Our freeze dryer has a refrigerated pot of 304 steel, at -55 °C in a room of 25 °C. It needs two fittings, one for its vacuum gauge and one for a probe feedthrough.

Radii are from the pot's axis. The pot's wall lies between 110 and 111.5 mm, and we cut its hole to suit you. Rigid foam covers the wall out to 161 mm, and the sensors must screw in outside it.

Each sensor has an M10 x 1 nipple 10 mm long and seals under a hexagon of 17 mm across flats. The gauge weighs 120 g, is 70 mm long, uses 1 W and reads the pressure in the pot. Through the other fitting passes a probe 3 mm thick. That fitting also takes pipe insulation of 19 mm bore.

The joint must hold a vacuum of 10 Pa, and the sensors should stay near room temperature. We need 600 a year.

The fitting ties a pot at -55 °C to a sensor that should stay warm, and it must not leak. It is turned from 304 bar, so that it can be TIG welded to the 304 wall.

It is 55 mm long, from just inside the wall to 3.5 mm beyond the foam. Between wall and head, 37 mm of it is a neck 12 mm across with a 9 mm bore. That lets in 0.016 W/mm K x 49 mm² x 80 K / 37 mm = 1.7 W. At the head's 19 mm all the way, it would be over four times as much.

The gauge makes 1 W of that itself and takes the rest from the air, so it stays within about 10 K of the room. The feedthrough would not stay warm by itself: through its insulation and lead it gets at most some 0.02 W/K from the room, and the neck takes away as much, so it would settle about halfway, near -15 °C and 40 K too cold. Its designer is therefore asked for a 1.7 W foil heater round its body, under the insulation, that runs with the compressor; this makes up all that the neck draws at 25 °C. The body is 16 mm across, so the insulation's 19 mm bore leaves 1.5 mm all round for the foil.

The neck is still strong enough: the gauge bends it at the wall with 1.2 N x 88 mm / 116 mm³ = 0.9 MPa.

The head is 19 mm across, to fit the insulation and give the seal a face. Its thread is 12 mm deep for the 10 mm nipple. The 9 mm bore is also the thread's core, so one drill serves both, and the probe passes easily.

The part in build123d (millimetres):

```python
"""Sensor boss. z runs outward along it from its inner end, which lies 109.5 from the pot's axis."""

from build123d import *

STUB_D = 19
BOSS_L = 55
BOSS_HEAD = 16
BOSS_NECK = 12
SENSOR_THREAD = (10, 1)
SENSOR_TAP = 12


def turned(profile):
    """A round piece from its (r, z) outline."""
    with BuildPart() as piece:
        with BuildSketch(Plane.XZ):
            Polygon(*profile, align=None)
        revolve(axis=Axis.Z)
    return piece.part


BOSS_OUTSIDE = [(BOSS_NECK / 2, 0), (BOSS_NECK / 2, BOSS_L - BOSS_HEAD), (STUB_D / 2, BOSS_L - BOSS_HEAD), (STUB_D / 2, BOSS_L)]


def boss_form():
    return turned([(0, 0), *BOSS_OUTSIDE, (0, BOSS_L)])


d, pitch = SENSOR_THREAD
with BuildPart() as boss:
    add(boss_form())
    with Locations((0, 0, BOSS_L)):
        CounterBoreHole((d - pitch) / 2, d / 2, SENSOR_TAP)

result = boss.part
```
